Between a rigid hand plate and the patient's skin goes a cushion that is replaced for every patient, so beyond the 30 a year for new units there is a steady demand for spares. Measured from the plate's rear edge, the plate is 148.5 mm long: a tab 22 to 31 mm wide for the first 28 mm, then a body that widens from 86 to 109 mm. On the thumb side an ear, 30 mm long and centred at 94.5 mm, reaches 64 mm from the centreline. Straps 20 mm wide leave the plate on both sides, centred at 48.5 mm, where their inner faces come within 39.4 mm of the centreline, and at 122.5 mm, where they are 48.7 mm from it. Screw heads lie just below the plate's surface. The cushion must wipe clean and come off without tools.

Closed-cell foam doesn't soak up sweat and can be wiped. A 3 mm sheet, cut flat by laser, needs no tool, so the outline is free. There are no holes: the pad covers every screw head, and peeling it off gives access to them.

The outline follows the plate's tab and body, and steps in to 37.5 mm from the centreline at the rear straps and 47.5 mm at the front ones, at least 1 mm clear of the tape. Between the straps it spreads to 60 mm, almost 6 mm past the plate's rim, so that the hand meets foam there and not the edge. With both halves alike, the ear on the thumb side would stand out by 4 to 6 mm, and there the hand could meet its hard edge. So the thumb side is widened to 66 mm from the centreline, from 77 to 111 mm along the plate: that covers the ear with 2 mm to spare at its side and 1.5 mm at its front, and stays 1.5 mm clear of the front strap.

CAD program (CadQuery, mm):

```python
"""Pad. x = 0 lies 34.5 mm ahead of the plate's rear edge, y = 0 is the centreline, and the thumb is on the +y side."""

import cadquery as cq

PAD_T = 3  # closed-cell and without holes; peeled off and renewed for each wearer, which bares every screw head
PAD = [(-35, 10.5, 4), (-8, 15, 5), (-8, 37.5, 4), (27, 37.5, 2), (29, 52, 5), (49, 58, 40), (73, 61, 6), (76, 47.5, 2), (109.5, 47.5, 3), (112, 14, 60)]
THUMB_SIDE = PAD[:5] + [(42.5, 56, 3), (42.5, 66, 6), (76.5, 66, 6), (76.5, 47.5, 1)] + PAD[8:]  # widened to cover the plate's ear


def rounded(corners):
    """A sketch within corners (x, y, radius)."""
    points = [c[:2] for c in corners]
    sketch = cq.Sketch().polygon(points + points[:1])
    for x, y, r in corners:
        sketch.reset().vertices(cq.selectors.NearestToPointSelector((x, y, 0))).fillet(r)
    return sketch.reset()


def both_sides(half, thumb_half):
    return [(x, -y, r) for x, y, r in half] + thumb_half[::-1]


outline = rounded(both_sides(PAD, THUMB_SIDE))
pad = cq.Workplane("XY").placeSketch(outline).extrude(PAD_T)

result = pad
```
